When work is gripped high in a drill press vise, the sliding jaw tips back and its front tries to lift. This part, screwed under the jaw's tongue, stops that by bearing on the undersides of two rails, with about 2.3 kN on each. The tongue is 48.9 mm wide and ends 0.1 mm below the rails. Their bearing strips run from 24.5 to 34.5 mm each side of the centre line, where side walls begin. Measured from the seat of the jaw's plate, the tongue reaches from 4.5 mm in front to 56 mm behind. It has M8 threads 8 mm behind the seat, 32 mm apart, and 31 mm behind, 28 mm apart. Nothing may stand more than 12 mm in front of the seat, where the drill passes. The table is 18.9 mm below the tongue, and 1.6 mm washers and 8 mm screw heads must fit in that too. Chips and oil reach it. Yearly need: 4,000.

A flat plate does this job, because the running clearance is already in the tongue. It is laser cut from C45 plate, tumbled and zinc plated against rust.

Washers and heads take 9.6 mm of the 18.9 mm below the tongue. A thickness of 7.94 mm leaves 1.4 mm above the table. If only the front half carries the lift, the bending stress at the front holes is about 2,300 N x 12.75 mm / 231 mm³ = 127 MPa, which C45 bears easily.

The plate is 66 mm wide. It covers 8.5 mm of each rail and stays 1.5 mm off the side walls. Its front edge is flush with the tongue's nose, out of the drill's way.

The 9 mm holes follow the two unequal rows of threads, so the plate cannot be fitted back to front. Turned round, it would stand 18.5 mm in front of the seat, in the drill's path.

The model, in OpenSCAD:

```openscad
// Keeper.

$fn = 96;

ledge_l = 4.5;
keeper_t = 7.94;
keeper_back = -57.5;
keeper_w = 66;
keeper_front = ledge_l;
keeper_r = 3;
keeper_rows = [[32, -8], [28, -31]];  // pitch and y; unequal, so the keeper fits one way only
m8_clear = 9;
sides = [-1, 1];
keeper_holes = [for (row = keeper_rows, s = sides) [s * row[0] / 2, row[1]]];
eps = 0.01;

module keeper() {
    difference() {
        translate([0, (keeper_front + keeper_back) / 2, 0])
            linear_extrude(height = keeper_t)
                offset(r = keeper_r)
                    square([keeper_w - 2 * keeper_r,
                            keeper_front - keeper_back - 2 * keeper_r], center = true);

        for (p = keeper_holes)
            translate([p[0], p[1], -eps])
                cylinder(d = m8_clear, h = keeper_t + 2 * eps);
    }
}

keeper();
```
